A tablet screen tilts 30 degrees each way about this pin and is held by friction alone. Along the pin, in mm from the outer face of a fixed lug, come: the lug to 10, an acetal washer to 11, the screen's arm to 35, a second washer to 36, and a cheek to 42. Then follow disc springs 3.1 high and an M6 self-locking wing nut 9.5 high. Lug and arm have 8 mm H7 bores. The cheek's hole is a rectangle, 8 by 6.56 mm, and the cheek must not turn, or tilting would work the nut loose. The springs press with 800 N, and each washer drags with 1.3 N m. Twenty a year; the joint is wiped with disinfectant.

The pin must stand still in the lug, let the arm turn, and key the cheek while the nut can still squeeze it. So it has three diameters. The first 10 mm is 8.04 and presses into the lug, backed by a 14 mm head that takes the springs' pull. Then it is 7.94, on which the arm turns freely.

The shank ends at 40, which is 2 mm inside the cheek, so the springs bear on the cheek and never on the pin's shoulder. Two flats 6.5 apart on its last 6 mm hold the cheek over 4 mm.

A relief of 4.6 mm diameter precedes the M6 thread. It is the weakest section: 800 N / 16.6 mm² = 48 MPa. The thread ends at 57, about 2 mm past the nut. I turn it from 303 stainless, which cuts well and stands the wiping, and then mill the flats.

CAD program (CadQuery, mm):

```python
"""Pivot pin. Pressed into the lug; its shank ends inside the cheek, which it keys, so that the wing nut can squeeze."""

import cadquery as cq

LEAD_IN = 0.5
ARM_W = 24
LUG_T = 10
PIVOT_D = 8
PIVOT_HEAD = (14, 2)
PIVOT_THREAD = 17
FRICTION_T = 1
CHEEK_T, PIVOT_AF, PIVOT_FLAT_L = 6, 6.5, 6  # two flats on the pin key the cheek
CHEEK_X = ARM_W / 2 + FRICTION_T
PIVOT_PRESS, PIVOT_RUN, NECK_D, NECK_L = PIVOT_D + 0.04, PIVOT_D - 0.06, 4.6, 2
PIVOT_SHANK = LUG_T + 2 * CHEEK_X + CHEEK_T - NECK_L
PIVOT_TIP = PIVOT_SHANK + PIVOT_THREAD
PIVOT_OUTLINE = [
    (NECK_D, PIVOT_TIP), (6, PIVOT_TIP - 0.7), (6, PIVOT_SHANK), (PIVOT_RUN - 2 * LEAD_IN, PIVOT_SHANK), (PIVOT_RUN, PIVOT_SHANK - LEAD_IN), (PIVOT_RUN, LUG_T),
    (PIVOT_PRESS, LUG_T - LEAD_IN), (PIVOT_PRESS, 0), (PIVOT_HEAD[0], 0), (PIVOT_HEAD[0], -PIVOT_HEAD[1])]


def half_section(corners):
    """The outline that is revolved about Z, through corners (diameter, height)."""
    return cq.Workplane("XZ").polyline([(d / 2, z) for d, z in corners]).close()


pin = half_section([(0, PIVOT_TIP), *PIVOT_OUTLINE, (0, -PIVOT_HEAD[1])]).revolve(360, (0, 0), (0, 1))

relief = (
    cq.Workplane("XY", origin=(0, 0, PIVOT_SHANK))
    .circle(PIVOT_D / 2)
    .circle(NECK_D / 2)
    .extrude(NECK_L)
)
pin = pin.cut(relief)  # thread relief

flat_y = (PIVOT_AF + PIVOT_D) / 2
flats = (
    cq.Workplane("XY", origin=(0, 0, PIVOT_SHANK - PIVOT_FLAT_L))
    .pushPoints([(0, -flat_y), (0, flat_y)])
    .rect(PIVOT_D, PIVOT_D)
    .extrude(PIVOT_FLAT_L)
)
pin = pin.cut(flats)  # the two flats

result = pin
```
